- Purpose: joins a levelling foot to the side of a welded aluminium frame under a vacuum station.
- Datum: the frame's outer side face and its underside, which is 30 mm above the floor.
- The frame member there is a 50.8 x 6.35 mm aluminium angle with its upright leg outward, 50.8 mm high. The tab's place is the last 50.8 mm of the member's length.
- The foot has a vertical M10 stud, 48 mm outside the side face. One nut bears from below at the level of the frame's underside; a 20 mm washer and a second nut lock from above. The stud's thread ends 88 mm above the floor.
- Worst load: 175 kg tipped onto two feet, 860 N upward on each.
- Nothing may reach more than 146 mm outside the side face.
- Dry laboratory floor; 80 needed a year.

This is a short cantilever: 860 N acts 48 mm from the frame, which makes 41 N·m at the weld. A piece of 50.8 x 19 mm flat bar in 6061-T6 does it, sawn to 76.2 mm, drilled once, bevelled along one edge and welded to the frame by its end. The alloy matches the frame, so the two can be welded.

The thickness matters most. At the welded end the section modulus is 50.8 x 19² / 6 = 3,060 mm³, and the stress 41,300 / 3,060 = 14 MPa. Bar as thin as the frame's 6.35 mm would see 121 MPa, too much for 6061 softened by welding. The 19 mm also sets the top and bottom welds well apart, so the couple loads the frame's thin leg with only 41,300 / 19 = 2.2 kN. The foot pushes up, so the pull comes on the bottom weld. There the tab is flush with the frame's underside, which leaves no corner for a fillet, and a square edge would leave no groove for a weld either. So the lower edge of the welded end has a 5 mm bevel at 45°, which is filled with weld; the pull on that is 2,200 / (50.8 x 5) = 9 MPa.

The hole is 11 mm, an easy fit on the M10 stud, 48 mm from the welded end. Beyond it 22.7 mm of metal remains, and the washer bears fully.

The part in build123d (millimetres):

```python
"""Foot tab, from the middle of its underside. The end at x = -TAB_L / 2 is welded to the frame's side face; z = 0 is level with the frame's underside."""

from build123d import *

ANGLE = 50.8
TAB_L, TAB_T, FOOT_OUT = 76.2, 19, 48
TAB_BEVEL = 5  # at 45 degrees, filled with weld


def rounds(d, start, end, at=((0, 0),), plane=Plane.XY, mode=Mode.ADD):
    """Round bosses along the plane's normal."""
    with BuildSketch(plane.offset(start)) as sketch:
        with Locations(*at):
            Circle(d / 2)
    extrude(sketch.sketch, end - start, dir=plane.z_dir, mode=mode)


def holes(d, start, end, at=((0, 0),), plane=Plane.XY):
    rounds(d, start, end, at, plane, Mode.SUBTRACT)


def pads(w, h, start, end, r=0, at=((0, 0),), plane=Plane.XY, mode=Mode.ADD):
    """Rectangular pads along the plane's normal, with corner radius r."""
    with BuildSketch(plane.offset(start)) as sketch:
        with Locations(*at):
            if not r:
                Rectangle(w, h)
            elif 2 * r < min(w, h):
                RectangleRounded(w, h, r)
            else:
                SlotOverall(max(w, h), min(w, h), rotation=90 * (h > w))
    extrude(sketch.sketch, end - start, dir=plane.z_dir, mode=mode)


w = TAB_L
h = ANGLE
t = TAB_T
r = 0
hole = 11
at = [(FOOT_OUT - TAB_L / 2, 0)]

with BuildPart() as part:
    pads(w, h, 0, t, r)
    if hole:
        holes(hole, 0, t, at)
    chamfer(part.edges().filter_by(Axis.Y).group_by(Axis.Z)[0].sort_by(Axis.X)[0], TAB_BEVEL)  # the lower edge of the welded end

result = part.part
```
